People on a walkway read a valve's position from a coloured piece that turns 90 degrees with a switch box's shaft, under a fixed black mask with two opposite windows, each a quarter wide. Heights are from the lid's top: the shaft is 9.9 mm thick, has flats 6 mm apart from 8 to 25 mm, and ends in a chisel tip 1 mm wide; the mask's inside is a sphere of 28.5 mm radius centred 1 mm below the lid's top. The piece is dropped on blind, at any angle, and must find its place; it carries no load, sits in the dry under a clear dome, and 3,000 are made each year.

Two windows and a quarter turn mean that opposite quarters show when shut and the other two when open. I mould one full shell in red ABS, and the open quarters are printed afterwards.

The shell is 1.6 mm thick with an outside radius of 28 mm, 0.5 mm inside the mask, and its rim floats 0.5 mm above the lid. Mask and lid thus keep it roughly centred before the shaft reaches it.

A boss hangs from the crown, with a socket for the shaft. Its flats are 6.4 mm apart at the mouth and close to about 6.1 mm at the top. They begin as steep gables, and the chisel tip slides along these and turns the piece into line. The gables are skewed by 20°, so the tip can't balance on the ridge when the piece starts a quarter turn out. But the skew only moves the dead spot, and the piece doesn't find its place from every angle, as it must: when it starts about 70° out one way, give or take 8°, the ridge rests on the flat 1 mm tip and the piece stays some 15 mm too high. With 16° lost in each 180°, that is about one drop in eleven.

No socket cures this on a flat tip. Whatever its shape, it has a lowest point, and at some angle the flat lies under that point and holds the piece up. Halves skewed by different angles only give each ridge a dead spot of its own, where the other half hangs clear; with the ridges more than about 16° apart, the piece can also stick between them, where the two halves turn it opposite ways. A tip 0.4 mm wide would narrow the spot to about 3° either side (asin(0.2/3.4)), at best one drop in 27, but not end it.

So this need is not met, and the lead engineer must choose: accept the dead spot and cover it in the fitting instructions, or give up "at any angle" and have the piece put on roughly in line with the tip, by a mark on the shell. I'd take the first, because it also covers the lid. The instructions would say that a piece that stands high is lifted, given a quarter turn and dropped again; it then starts only about 20° out and slides home. They would also say that when the lid goes back on with mask and dome in place, the mask holds the piece down and it is the lid that stands high; dome and mask then come off first, so that the piece can be lifted. The model doesn't hold either of these instructions yet.

CAD program (FreeCAD, mm):

```python
"""Indicator. A full shell: two quarters show when shut, and the two that are printed yellow when open."""

import FreeCAD as App
import Part
from FreeCAD import Vector
from math import radians, tan

LID_TOP = 64
SPINDLE_D = 10
SPINDLE_AF = 6
SPINDLE_FLAT = LID_TOP + 8
SHAFT_TOP = LID_TOP + 25
DOME_R = 32.5
DOME_SINK = -1
MASK_R, SHELL, FLAG_PLAY = DOME_R - 2.4, 1.6, 0.5
FLAG_R = MASK_R - SHELL - FLAG_PLAY  # mask and lid keep the indicator centred while the lid is off


def prism(points, direction):
    """Extrudes a closed polygon through the given points."""
    return Part.Face(Part.makePolygon(points + points[:1])).extrude(direction)


def cupola(r, floor):
    """The part of a sphere about the dome's centre that lies above floor."""
    above = Part.makeCylinder(2 * r, 2 * r, Vector(0, 0, floor))
    return Part.makeSphere(r, Vector(0, 0, DOME_SINK)).common(above)


r, mouth, floor = SPINDLE_D / 2 + 0.1, SPINDLE_FLAT + 1 - LID_TOP, SHAFT_TOP - LID_TOP

# its flats begin as gables, on which the spindle turns it into line; skewed, to catch a quarter turn too
# open: about 70 degrees out one way, the ridge rests on the spindle's flat tip and the piece stands high
gables = prism(
    [Vector(-7, y, z) for y, z in
     [(-7, mouth), (7, mouth), (7, mouth + 11), (0, mouth + 1), (-7, mouth + 11)]],
    Vector(14, 0, 0),
)
valley = [e for e in gables.Edges if e.CenterOfMass.isEqual(Vector(0, 0, mouth + 1), 1e-5)]
gables = gables.makeFillet(0.3, valley)
gables.rotate(Vector(0, 0, 0), Vector(0, 0, 1), 20)

wide = (SPINDLE_AF + 0.4) / 2
narrow = wide - (floor - mouth) * tan(radians(0.6))
flats = prism(
    [Vector(x, -7, z) for x, z in
     [(-wide, mouth), (wide, mouth), (narrow, floor), (-narrow, floor)]],
    Vector(0, 14, 0),
)

lead_in = Part.makeCone(r + 0.9, r + 0.15, 1.2, Vector(0, 0, mouth))
bore = Part.makeCone(r + 0.15, r, floor - mouth - 1.2, Vector(0, 0, mouth + 1.2))
socket = gables.fuse(flats).removeSplitter().common(lead_in.fuse(bore)).removeSplitter()

indicator = cupola(FLAG_R, FLAG_PLAY).cut(cupola(FLAG_R - SHELL, FLAG_PLAY))
height = floor + 0.7 - mouth
hub = Part.makeCone(13.8 / 2 - height * tan(radians(1)), 13.8 / 2, height, Vector(0, 0, mouth))
indicator = indicator.fuse(hub).removeSplitter().cut(socket).removeSplitter()

result = indicator
Part.show(result)
```
